Twelve separately wound teeth form the stator of a servo motor. Each tooth's core is 100 like layers, 35 mm high together. Design one layer; the need is 24 million a year.
- Closed ring: 48.8 mm bore, 76.1 mm outside, shrunk into an aluminium housing. The joints are welded from outside, and no bead may stand proud.
- Neighbouring teeth must locate each other.
- Each side of the tooth takes 90 turns of wire, 0.566 mm over its enamel, in a 0.2 mm paper liner.
- An end insulator locates by a 1.44 mm peg on the tooth's centreline, 35.2 mm from the motor's axis.
- A 2 mm dowel on the same centreline reaches in to 37 mm from the axis.
- The field alternates at up to 333 Hz.
- The layers must hold together as a pack before winding.

At 333 Hz the core needs thin, insulated sheet. A hundred layers in 35 mm gives 0.35 mm, so I take M270-35A. At 24 million a year a progressive die is the only sensible tool.

The tooth is 6.8 mm wide, which leaves about 30 mm² inside each liner. The wire takes 90 × 0.566² = 28.8 mm². A 10.4 mm tip faces the rotor and holds the coil in.

Neighbours butt along the whole joint, so the housing's grip closes the ring. A 0.8 mm radius tongue on one side enters a socket on the other. A small groove at the outside of each joint keeps the weld bead below the surface.

Two half-sheared pegs, 1.2 mm across, lock each sheet to the next in the die. In every layer, they would also lock each pack to the next, and the packs would not part. So in one layer of every hundred, at the pack's peg end, the die pierces two 1.2 mm holes right through in place of the pegs, and its neighbour's pegs grip in these. The program draws that layer as `end_sheet`, and the other ninety-nine as `result`. The 1.5 mm pilot hole takes the insulator's peg. A notch 2.05 mm wide, with its floor at 36.9 mm, clears the dowel's end by 0.1 mm.

The part in CadQuery (millimetres):

```python
"""Tooth lamination."""

from math import cos, radians, sin, tan
import cadquery as cq

STATOR_D = 76
SHRINK = 0.1                    # the stator is this much larger than its bore: 0.03 still at a rise of 80 K
PRESS = 0.01                    # a peg is this much wider than its pit; a socket's radius is this much larger than its tongue's
SLOTS, STATOR_BORE = 12, 48.8
LAM_T = 0.35
LOCK_D, LOCK_H = 1.2, 0.2       # interlocks: each sheet's half-sheared pegs are pressed into the next one's pits
TOOTH_W, TIP_W, TIP_BACK, YOKE_FACE = 6.8, 10.4, 25.4, 33.7
TOOTH_LOCKS, PILOT_AT, PILOT_HOLE = (28, 31.2), 35.2, 1.5
TONGUE_AT, TONGUE_R, NOTCH = 36.3, 0.8, (2.05, 1.1)     # the notch takes the winding fixture, and the stator pin
SEAM_R = 0.4                    # a groove along each joint keeps the weld's bead under the ring's outside


def polar(r, angle):
    return r * cos(radians(angle)), r * sin(radians(angle))


def disc(r, *points):
    """Discs of the sheet's thickness at the points."""
    return cq.Workplane("XY").pushPoints(points).circle(r).extrude(LAM_T)


SECTOR = tan(radians(180 / SLOTS))      # half a tooth's pitch, as a slope


def tooth_plate():
    """Neighbours butt on their whole joint, so that the housing's grip closes the ring."""
    half, far = 180 / SLOTS, STATOR_D / 2 + 1
    upper = [(STATOR_BORE / 2 - 2, TIP_W / 2), (TIP_BACK, TIP_W / 2), (TIP_BACK, TOOTH_W / 2), (YOKE_FACE, TOOTH_W / 2),
             (YOKE_FACE, YOKE_FACE * SECTOR), (far, far * SECTOR)]
    ring = cq.Workplane("XY").circle((STATOR_D + SHRINK) / 2).circle(STATOR_BORE / 2).extrude(LAM_T)
    notch = (
        cq.Workplane("XY")
        .box(2 * NOTCH[1], NOTCH[0], LAM_T, centered=(True, True, False))
        .edges("|Z").fillet(0.2)
        .translate((STATOR_D / 2, 0, 0))
    )
    # the corners of the tip's back and of the tooth's root
    corners = cq.selectors.BoxSelector((TIP_BACK - 1, -TIP_W / 2 - 1, -1), (YOKE_FACE + 1, TIP_W / 2 + 1, 1))
    return (
        cq.Workplane("XY")
        .polyline(upper + [(x, -y) for x, y in upper[::-1]]).close()
        .extrude(LAM_T)
        .edges("|Z").edges(corners).fillet(0.3)
        .intersect(ring)
        .union(disc(TONGUE_R, polar(TONGUE_AT, half)))
        .cut(disc(TONGUE_R + PRESS, polar(TONGUE_AT, -half)))
        .cut(disc(SEAM_R, *[polar(STATOR_D / 2, side * half) for side in (-1, 1)]))
        .cut(notch)
        .cut(disc(PILOT_HOLE / 2, (PILOT_AT, 0)))
    )


plate = tooth_plate()
locks = [(x, 0) for x in TOOTH_LOCKS]

pits = cq.Workplane("XY").pushPoints(locks).circle(LOCK_D / 2).extrude(LOCK_H)
pegs = cq.Workplane("XY").workplane(offset=LAM_T).pushPoints(locks).circle((LOCK_D + PRESS) / 2).extrude(LOCK_H)
sheet = plate.cut(pits).union(pegs)

result = sheet
```
